Last gear and output shaft of a hobby servo, 100,000 a year. Datum: underside of its hub, z up.

- Driver 11.2 mm away: 9 teeth, module 0.7, 25 degrees, shift +0.2, z 2.1 to 6.95; ratio 2.56:1. Above it a wheel turns, 3.7 mm from this axis.
- Case bore round the wheel: 17.7 mm.
- Knurled bronze bush, 8.3 x 3 mm, pressed in from below.
- Above it, a sensor coupling, 7 x 1.7 mm, driven through two opposite slots, 1.6 mm wide, from 2.2 mm radius outward. The sensor's 3 mm shaft reaches z 5.55.
- Ball bearing, 6 mm bore, z 10.6 to 13.6.
- Horn: 25-tooth spline, 5.9 mm across, 5.4 mm root, z 14.75 to 18.45, held by a 2.6 x 8 mm self-tapping screw.
- Case stops: posts from 5.2 mm radius, z 6.95 to 11.45; travel ±100 degrees.
- Loads: 0.62 N m; 83 N sideways at z 20.75.

Wheel, shaft and spline are one injection moulding in 30% glass-filled nylon, so no joint between them has to carry the 0.62 N m.

The ratio gives 23 teeth. They are 17.2 mm across the tips, which just clears the case, with a 4.4 mm face. The shaft above is 6.8 mm, to pass the neighbouring wheel, and steps to a 5.99 mm journal that slips into the bearing.

The linkage bends the shaft most inside the ball bearing, where the 2.15 mm screw pilot still runs: 83 N x 8.65 mm / 20.7 mm³ = 35 MPa.

From below, the 10.4 mm hub takes the bush in an 8.2 mm seat, so the knurl bites. The coupling's pocket follows, with two 1.4 mm keys. A core above it clears the sensor's shaft and thins the section.

A lug, 2.6 mm wide and 6.8 mm in radius, meets the stops. A dot on the spline's end marks neutral for assembly.

The model, in build123d:

```python
"""Output gear. Its origin is the underside of the hub."""

from math import acos, cos, hypot, pi, radians, sin, sqrt, tan
from build123d import *

DRAFT = 0.6
LEAD_IN = 0.3
STAGE_1 = (0.3, 9, 51, 0.4, 0.9, 20)
STAGE_2 = (0.3, 11, 49, 0.45, 1.7, 20)
STAGE_3 = (0.4, 9, 36, 0.35, 3.4, 20)
STAGE_4 = (0.7, 9, 23, 0.2, 4.4, 25)
BACKLASH = 0.03  # comes off the wheels' teeth; gears and case are of one resin and swell alike
FACE_1, FACE_2, FACE_3, FACE_4 = STAGE_1[4], STAGE_2[4], STAGE_3[4], STAGE_4[4]
DECK = 22
THRUST_PLAY = 0.1
CASE_GAP, GEAR_GAP = 0.25, 0.45  # from a wheel's face to the case, and to the next wheel, which floats too
WHEEL_1_Z = DECK + CASE_GAP
WHEEL_2_Z = WHEEL_1_Z + FACE_1 + GEAR_GAP
PINION_4_Z = WHEEL_4_Z = WHEEL_2_Z + FACE_2 + GEAR_GAP
WHEEL_4_TOP = WHEEL_4_Z + FACE_4
WHEEL_3_Z = WHEEL_4_TOP + GEAR_GAP
GEAR_TOP = WHEEL_3_Z + FACE_3
BEARING_BORE = 6
JOURNAL_D = BEARING_BORE - 0.01
OUTPUT_SHAFT_D = 6.8
BEARING_Z = GEAR_TOP + CASE_GAP
BUSH_L = 3
BUSH_KNURL_D = 8.3
BUSH_SEAT_D = 8.2
BUSH_Z = WHEEL_1_Z + FACE_1 + 0.5
HUB_D, HUB_CORE_D, HUB_CORE_TOP = 10.4, 3.6, 32.8
PLATE_D, PLATE_T, PLATE_POCKET_D, KEY_W, KEY_X = 7, 1.7, 7.4, 1.4, 2.2
PLATE_Z = BUSH_Z + BUSH_L + THRUST_PLAY
WEB_4_Z = PLATE_Z + PLATE_T + THRUST_PLAY
LUG_W, LUG_R, LUG_TOP = 2.6, 6.8, 33.6
SPLINE_TEETH, SPLINE_D, SPLINE_ROOT_D, SPLINE_Z, SPLINE_TOP = 25, 5.9, 5.4, 38.4, 42.1  # Futaba 3F
INDEX_DOT_D, INDEX_DOT_Y = 0.6, -2.05
HORN_ANGLE = 8.5
HORN_PILOT_D, HORN_PILOT_L, HORN_HOLE_CLEAR_D = 2.15, 8, 2.9
UP = (Align.CENTER, Align.CENTER, Align.MIN)
DOWN = (Align.CENTER, Align.CENTER, Align.MAX)


def level(z):
    return Plane.XY.offset(z)


def drafted(sketch, height, angle=DRAFT):
    """A level sketch extruded up (down, if height is negative), narrowing as it goes."""
    pull = Plane((0, 0, sketch.bounding_box().center().Z), z_dir=(0, 0, 1 if height > 0 else -1))
    with BuildPart() as p:
        extrude(sketch, abs(height), dir=pull.z_dir)
        draft(p.faces().filter_by(lambda f: abs(f.normal_at().Z) < 0.5), pull, angle)
    return p.part


def disc(z, d, x=0, y=0):
    with BuildSketch(level(z)) as s:
        with Locations((x, y)):
            Circle(d / 2)
    return s.sketch


def polar(r, angle):
    return r * cos(angle), r * sin(angle)


def involute_teeth(z, module, teeth, shift, pressure_angle, thinning, phase):
    """A spur gear's outline at height z, with fully rounded roots; a tooth points toward phase."""
    alpha, step = radians(pressure_angle), 2 * pi / teeth
    pitch_r = module * teeth / 2
    base_r, tip_r, root_r = pitch_r * cos(alpha), pitch_r + module * (1 + shift), pitch_r - module * (1.25 - shift)

    def half(r):
        """Half the angle that a tooth takes at radius r; inside the base circle its flanks are radial."""
        a = acos(min(base_r / r, 1))
        return (pi / 2 + 2 * shift * tan(alpha) - thinning / module) / teeth + tan(alpha) - alpha - tan(a) + a

    def roll(r):
        return sqrt(max(r * r - base_r * base_r, 0))

    # The root's round touches the root circle and both flanks
    round_r = 0
    for _ in range(20):
        round_r = base_r * (step / 2 - half(root_r + round_r))
    start, gap = max(roll(root_r + round_r) - round_r, 0), step / 2 - half(base_r)
    foot_r = hypot(base_r, start) if start else root_r * cos(gap) / (1 - sin(gap))

    flank = [hypot(base_r, start + (roll(tip_r) - start) * f) for f in (0, 0.3, 0.55, 0.8, 1)]
    with BuildLine() as tooth:
        for side in (-1, 1):
            Spline(*[polar(r, side * half(r)) for r in flank])
            if not start:
                Line(polar(foot_r, side * half(foot_r)), polar(base_r, side * half(base_r)))
        ThreePointArc(polar(tip_r, -half(tip_r)), (tip_r, 0), polar(tip_r, half(tip_r)))
        ThreePointArc(polar(foot_r, half(foot_r)), polar(root_r, step / 2), polar(foot_r, step - half(foot_r)))
    with BuildSketch(level(z)) as s:
        make_face([edge.rotate(Axis.Z, phase + 360 * k / teeth) for k in range(teeth) for edge in tooth.edges()])
    return s.sketch


def wheel(z, stage):
    module, _, teeth, shift, _, pressure_angle = stage
    return involute_teeth(z, module, teeth, -shift, pressure_angle, BACKLASH, 180 + 180 / teeth)


def serration(z, teeth, d, root_d, phase=0):
    """The outline of a spline or a straight knurl at height z."""
    step = 2 * pi / teeth
    corners = [(root_d, -0.42), (d, -0.1), (d, 0.1), (root_d, 0.42)]
    with BuildSketch(level(z)) as s:
        Polygon(*[polar(across / 2, radians(phase) + (k + f) * step) for k in range(teeth) for across, f in corners], align=None)
    return s.sketch


def spline(z, under, phase):
    """The 25 serrations of the Futaba 3F output, so much under their size."""
    return serration(z, SPLINE_TEETH, SPLINE_D - under, SPLINE_ROOT_D - under, phase)


wheel_z, web_z, shoulder, spline_z, top = (z - BUSH_Z for z in (WHEEL_4_Z, WEB_4_Z, BEARING_Z, SPLINE_Z, SPLINE_TOP))
with BuildPart() as p:
    # Wheel, hub and the shaft up to the bearing
    extrude(wheel(wheel_z, STAGE_4), FACE_4)
    add(drafted(disc(wheel_z, HUB_D), -wheel_z))
    extrude(disc(wheel_z + FACE_4, OUTPUT_SHAFT_D), shoulder - wheel_z - FACE_4, taper=DRAFT)

    # Stop lug
    with BuildSketch(level(wheel_z + FACE_4)):
        Rectangle(LUG_R, LUG_W, align=(Align.MIN, Align.CENTER))
    extrude(amount=LUG_TOP - WHEEL_4_TOP, taper=DRAFT)

    # Journal with its lead-in, spline and the dot that marks neutral
    extrude(disc(shoulder, JOURNAL_D), spline_z - shoulder)
    extrude(disc(spline_z, JOURNAL_D), LEAD_IN, taper=50)
    with BuildPart():
        extrude(spline(spline_z, 0, HORN_ANGLE), top - spline_z)
        with Locations((0, 0, top)):
            Cone(SPLINE_ROOT_D / 2 + 0.05 + top, SPLINE_ROOT_D / 2 + 0.05, top, align=DOWN, mode=Mode.INTERSECT)
    with Locations((0, INDEX_DOT_Y, top)):
        Cylinder(INDEX_DOT_D / 2, 0.2, align=DOWN, mode=Mode.SUBTRACT)
    with Locations((0, 0, top)):
        Cylinder(HORN_PILOT_D / 2, HORN_PILOT_L, align=DOWN, mode=Mode.SUBTRACT)
        Cone(HORN_PILOT_D / 2, HORN_HOLE_CLEAR_D / 2, 0.5, align=DOWN, mode=Mode.SUBTRACT)

    # Seat of the bush, and the keyed pocket of the drive plate
    Cylinder(BUSH_SEAT_D / 2, BUSH_L, align=UP, mode=Mode.SUBTRACT)
    Cone(BUSH_KNURL_D / 2 + 0.15, BUSH_SEAT_D / 2, LEAD_IN, align=UP, mode=Mode.SUBTRACT)
    with BuildSketch(level(BUSH_L)):
        Circle(PLATE_POCKET_D / 2)
        with PolarLocations(KEY_X + (PLATE_POCKET_D - PLATE_D) / 2, 2):
            Rectangle(PLATE_D, KEY_W, align=(Align.MIN, Align.CENTER), mode=Mode.SUBTRACT)
    extrude(amount=web_z - BUSH_L, mode=Mode.SUBTRACT)
    chamfer(p.faces().filter_by(Plane.XY).filter_by_position(Axis.Z, BUSH_L - 0.01, BUSH_L + 0.01)[0].inner_wires()[0].edges(), LEAD_IN)
    extrude(disc(web_z, HUB_CORE_D), HUB_CORE_TOP - WEB_4_Z, taper=1, mode=Mode.SUBTRACT)

result = p.part
```
